- Makes cooling air go between the fins of two heat sinks, not past them.
- Datum: the case's outer front lower left corner; x right, y back, z up. Air flows toward the front.
- Fins lie horizontally along the air. Their tips end at x 60.5, from z 9.6 to 35.6, at y 90 to 120 and y 121 to 189.
- Beside the tips is an open lane, up to the lined right wall at x 72.25. A control card stands in it from x 64, y 90 to 140.
- Board below at z 9.6, its right edge at x 70.5, with open space under it, which foam shuts in front of the sinks, at y 81.5 to 85.5; lined roof above at z 38.75.
- A transformer winding starts at y 197; air must still reach the fins in front of it.
- Fins at up to about 105 °C (estimate). No load but the air's.
- One per module, 100,000 a year.

The air takes the open lane unless that is shut, and the fins' channels are open along their tips. One strip of polyester film, 0.25 mm thick and folded once, is to cure both.

Its wall sticks to the tips of both sinks from y = 90 to 190.5 and closes the channels into a duct. It also bridges the 1 mm between the sinks. At the back the film folds across to x = 72 and shuts the lane above the board, where the air would enter it, 1.5 mm behind the fins. The space in front of the transformer stays open.

The film stands from z = 10 to 38.5, so it touches neither board nor roof, and above the board the leaks stay below half a millimetre. Beside the board they don't: between its edge at x = 70.5 and the lined wall a slot 1.75 mm wide leads to the space under it. Air can pass below the flap there and rise into the lane again over 100 mm, through 175 mm², half the lane's own section, so the flap alone doesn't shut the lane. The board's designer is therefore asked to widen the board to x = 71.8 from y = 84 to 191, with no copper on the added 1.3 mm. That leaves 0.45 mm at the wall, or 45 mm² over the same length, 13% of the lane's section, and the film fits the wider board unchanged. The film is die-cut flat, with adhesive on the wall. At 105 °C polyester has little margin, so the temperature at the hotter sink has to be measured.

The part in CadQuery (millimetres):

```python
"""Air guide. Stuck on the tips of their fins, it makes a duct of the two sinks, and its flap shuts the lane beside them above the board."""

import cadquery as cq

W = 73.5
H = 40
T = 1  # sheet
BOARD_Z = 8
BOARD_T = 1.6
DECK = BOARD_Z + BOARD_T
FILM = 0.25
SINK_X = 43
SINK_BASE = 4.5
FIN_L = 13
BRIDGE_SINK, SWITCH_SINK = (105, 30), (155, 68)  # middle, length; 8 stay free behind them for the air to enter

x, low = SINK_X + SINK_BASE + FIN_L + FILM / 2, DECK + 0.4
front, back = BRIDGE_SINK[0] - BRIDGE_SINK[1] / 2, SWITCH_SINK[0] + SWITCH_SINK[1] / 2 + 1.5
end = W - T - 2 * FILM
height = H - T - 2 * FILM - low
r = 0.4  # inside bend radius

guide = (
    cq.Workplane("XY", origin=(0, 0, low))
    .polyline([
        (x - FILM / 2, front),
        (x + FILM / 2, front),
        (x + FILM / 2, back - FILM / 2),
        (end, back - FILM / 2),
        (end, back + FILM / 2),
        (x - FILM / 2, back + FILM / 2),
    ])
    .close()
    .extrude(height)
    .edges("|Z")
    .edges(cq.selectors.NearestToPointSelector((x - FILM / 2, back + FILM / 2, low + height / 2)))
    .fillet(r + FILM)
    .edges("|Z")
    .edges(cq.selectors.NearestToPointSelector((x + FILM / 2, back - FILM / 2, low + height / 2)))
    .fillet(r)
)

result = guide
```
